We need 100,000 floors a year for a stackable home battery module; each closes a shell measuring 672 x 347 mm inside, with 33.5 mm corners, and carries 31.5 kg of cells, or 0.93 kN at the required three times the weight. From the centre of its underside, x lengthways, two cell rows of 439 x 148 mm stand at x = -35, y = ±77.5 mm on a 0.5 mm liner, with their bottoms at 7.5 mm, and two 20 x 308 mm cross members stand at x = -266.5 and 196.5 mm, with their feet at 7 mm. The module below has 4 mm high beads under both rows (x = -263 to 203, y = -136 to -33 and 24 to 127 mm), handles that enter pockets with 35 x 160 mm mouths at x = ±306 mm, and a connector foot of 50 x 104 mm at (251, 71) that can be 1 mm off.

A shallow tray can be pressed from 1.5 mm DC01: blanked, drawn, then pierced, so that drawing can't distort the openings. Inside radii are 3 mm, two thicknesses.

The edge turns up 14 mm. Above its 4.5 mm outer radius that leaves 9.5 mm of straight lip against the shell for the weld, with a 0.1 mm gap.

Two platforms, flat over 483 x 142 mm, rise 5.5 mm. They do two jobs: their upper faces lie at 7 mm, where the liner and cross members need them, and their hollows clear the 4 mm beads below by 1.5 mm. Between them a narrow keel stays at ground level and supports the middle of the floor when the module stands on the ground.

The two pocket openings match the 35 x 160 mm mouths. The connector opening is 54 x 112 mm, which leaves 2 mm at the sides of the foot and 4 mm at its ends, more than the 1 mm by which it can be off.

The model, in build123d:

```python
"""Floor."""

from math import radians, tan
from build123d import *

length = 675
width = 350
corner = 35
sheet = 1.5
fit = sheet + 0.1  # from the wall's outside to what is welded into it
floor_lip, draw_r = 14, 3
platform, platform_y, platform_h = (487, 146), 85, 5.5  # one under each row, clear of the beads below; the keel between them bears on the ground
pocket_w = 19
pocket_bow = [(80, 0), (70, 48)]
flare = 8
handle_x = 306
connector_at = (251, 71)
floor_window = ((54, 112), 10)
row_x = -35


def outline(inset=0):
    return RectangleRounded(length - 2 * inset, width - 2 * inset, corner - inset)


def grown(size, radius, by, **options):
    return RectangleRounded(size[0] + 2 * by, size[1] + 2 * by, radius + by, **options)


def level(z):
    return Plane.XY.offset(z)


def edges_at(part, z):
    return part.edges().filter_by_position(Axis.Z, z - 0.01, z + 0.01)


def floor_form(skin, top):
    """The room above the floor's underside (skin 0) or above its upper face (skin = sheet)."""
    with BuildPart() as p:
        with BuildSketch(level(skin)):
            outline(fit + skin)
        extrude(amount=top - skin)
        fillet(edges_at(p, skin), draw_r + sheet - skin)
        with BuildSketch(level(skin)), Locations((row_x, -platform_y), (row_x, platform_y)):
            grown(platform, 12, platform_h + (skin - sheet) * tan(radians(22.5)))
        extrude(amount=platform_h, taper=45, mode=Mode.SUBTRACT)
        fillet(edges_at(p, platform_h + skin), draw_r + skin)
        fillet([e for w in p.faces().sort_by(Axis.Z)[0].inner_wires() for e in w.edges()], draw_r + sheet - skin)
    return p.part


floor_windows = [((pocket_w + 2 * flare, 2 * pocket_bow[0][0]), draw_r, (x, 0)) for x in (-handle_x, handle_x)] + [(*floor_window, connector_at)]

under, above = floor_form(0, floor_lip), floor_form(sheet, floor_lip)
with BuildPart() as p:
    add(under)
    add(above, mode=Mode.SUBTRACT)
    with BuildSketch():
        for size, r, at in floor_windows:
            with Locations(at):
                RectangleRounded(*size, r)
    extrude(amount=sheet, mode=Mode.SUBTRACT)

result = p.part
```
